- Insulates and holds twelve signal contacts at a servo motor's connector, and guides the cable's plug. Datum: the mouth of the metal barrel; forward is toward the plug.
- Barrel: bore 19 mm, 8 mm deep, with a 15 mm hole on through its floor for crimps and wires, and a 3.4 mm wide, 2.5 mm deep keyway in its floor at 90 degrees, out to 8.6 mm radius. Outside is an M25 × 1.5 thread for the plug's nut, which must pass over whatever stands ahead of the mouth.
- Plug: enters a 16.4 mm socket, keyed by a 1.6 mm rib.
- Contacts: nine at 5.6 mm radius and three at 2.1 mm, evenly spaced from 270 degrees. Shank 1.5 mm, crimp 2.3, lances opening to 2.4, 1.5 mm ahead of the crimp. Pushed in from behind, releasable.
- 15 V signals, warm motor, splash outside once plugged.
- 2,000 a year.

Twelve small contact seats are slow to machine and easy to mould. Glass-filled PBT holds the pitch when warm.

A shank 7.8 mm long goes into the barrel and is glued there. A 23 mm collar rests on the mouth, just small enough for the M25 × 1.5 nut, whose crests stand at about 23.4 mm. The octagon ahead of it is 21 mm across flats, so its corners stay inside the collar.

The contacts click over 1.4 mm ledges with 1.7 mm holes. Crimp and lances are both wider and lock each contact from either side. They stand 1.5 mm apart, which leaves 0.1 mm of play. A 1.5 mm ledge would leave none: moulded a few hundredths thick, it would keep the lances from opening, and its contact would slide back out. Ahead of the ledge the holes open to 2.6 mm, for the lances and a release sleeve. Nine holes on the 5.6 mm radius stand 3.8 mm apart, which leaves 1.2 mm of plastic between them.

The socket's shell is 19 mm outside and 16.5 mm long, with a 1.3 mm wall at its mouth. A 3 mm lug behind the shank drops into the keyway, so the insert can't be glued in turned.

The part in CadQuery (millimetres):

```python
"""Signal insert. z = 0 is the shoulder that rests on the barrel."""

import math
import cadquery as cq

DRAFT = 1
LEAD_IN = 0.5
ELBOW_DRAFT = 0.6
SIGNAL = dict(end=30, seat=19, seat_from=22, key_r=8.6, key_turn=90)
INSERT_KEY_W, INSERT_KEY_L, INSERT_PLAY, MOULD_R = 3, 2, 0.2, 0.7  # a lug on each insert sits in a cast keyway
SHELL_AF, SHELL_HEX_L, SHELL_D, SHELL_BORE, SHELL_L, SHELL_COLLAR_D, SHELL_COLLAR_L, CONTACT_DISC_T = 21, 7, 19, 16.4, 16.5, 23, 2, 4
SIGNAL_SHANK_D = 1.5
SIGNAL_RINGS = ((5.6, 9), (2.1, 3))
LEDGE_T = 1.4  # 0.1 less than a contact has between crimp and lances, so that the lances can open
CHAMBER_STEP = 1.1


def tan(angle):
    return math.tan(math.radians(angle))


def polar(r, angle):
    return r * math.cos(math.radians(angle)), r * math.sin(math.radians(angle))


def evenly(count, first=0):
    return [first + 360 * k / count for k in range(count)]


def turned(corners):
    """A turned piece, from the (r, z) corners of its half section."""
    return cq.Workplane("XZ").polyline(corners).close().revolve(360, (0, 0, 0), (0, 1, 0))


SIGNAL_PINS = [polar(r, a) for r, count in SIGNAL_RINGS for a in evenly(count, -90)]
SIGNAL_SHANK_L = SIGNAL["end"] - SIGNAL["seat_from"] - 0.2


def keyed_bore(r, floor, mouth, key):
    """The room for the plug, with a key that clocks it."""
    lean = (mouth - floor) * tan(ELBOW_DRAFT)
    room = turned([(0, floor), (r - lean, floor), (r, mouth), (0, mouth)]).edges("<Z").fillet(MOULD_R)
    rib = (
        cq.Workplane("XY", origin=(0, r, floor))
        .rect(key, key + 2 * lean)
        .extrude(mouth - floor, taper=ELBOW_DRAFT)
    )
    return room.cut(rib)


def insert_key(e, inner, z):
    """The lug behind an insert's rear face, which lies at z."""
    bar = (
        cq.Workplane("XY", origin=(0, 0, z - INSERT_KEY_L))
        .box(e["key_r"], INSERT_KEY_W, INSERT_KEY_L, centered=(False, True, False))
        .rotate((0, 0, 0), (0, 0, 1), e["key_turn"])
    )
    return (
        cq.Workplane("XY", origin=(0, 0, z - INSERT_KEY_L))
        .circle(e["key_r"] - INSERT_PLAY / 2)
        .circle(inner)
        .extrude(INSERT_KEY_L)
        .intersect(bar)
    )


seat, bore, lean = (SIGNAL["seat"] - INSERT_PLAY) / 2, SHELL_BORE / 2, tan(ELBOW_DRAFT)

stem = turned([
    (0, -SIGNAL_SHANK_L),
    (seat - SIGNAL_SHANK_L * lean, -SIGNAL_SHANK_L),
    (seat, 0),
    (SHELL_D / 2 + 0.2, SHELL_HEX_L),
    (SHELL_D / 2, SHELL_L),
    (0, SHELL_L),
]).edges("<Z").chamfer(LEAD_IN)

recess = turned([
    (0, -SIGNAL_SHANK_L),
    (bore - 0.7, -SIGNAL_SHANK_L),
    (bore - 0.8, -LEDGE_T),
    (0, -LEDGE_T),
]).edges(">Z").fillet(LEAD_IN)

body = (
    cq.Workplane("XY")
    .transformed(rotate=(0, 0, 22.5))
    .polygon(8, SHELL_AF / math.cos(math.radians(22.5)))
    .extrude(SHELL_HEX_L, taper=DRAFT)
    .union(cq.Workplane("XY").circle(SHELL_COLLAR_D / 2).extrude(SHELL_COLLAR_L))
    .union(stem)
    .cut(recess)
    .union(insert_key(SIGNAL, bore - 0.7, -SIGNAL_SHANK_L))
    .cut(keyed_bore(bore, CONTACT_DISC_T, SHELL_L, 1.6))
)

# a contact's hole: the ledge that it clicks onto, and room for its lances before it
body = (
    body.copyWorkplane(cq.Workplane("XY", origin=(0, 0, CONTACT_DISC_T)))
    .pushPoints(SIGNAL_PINS)
    .cboreHole(SIGNAL_SHANK_D + INSERT_PLAY, SIGNAL_SHANK_D + CHAMBER_STEP, CONTACT_DISC_T)
)

result = body
```
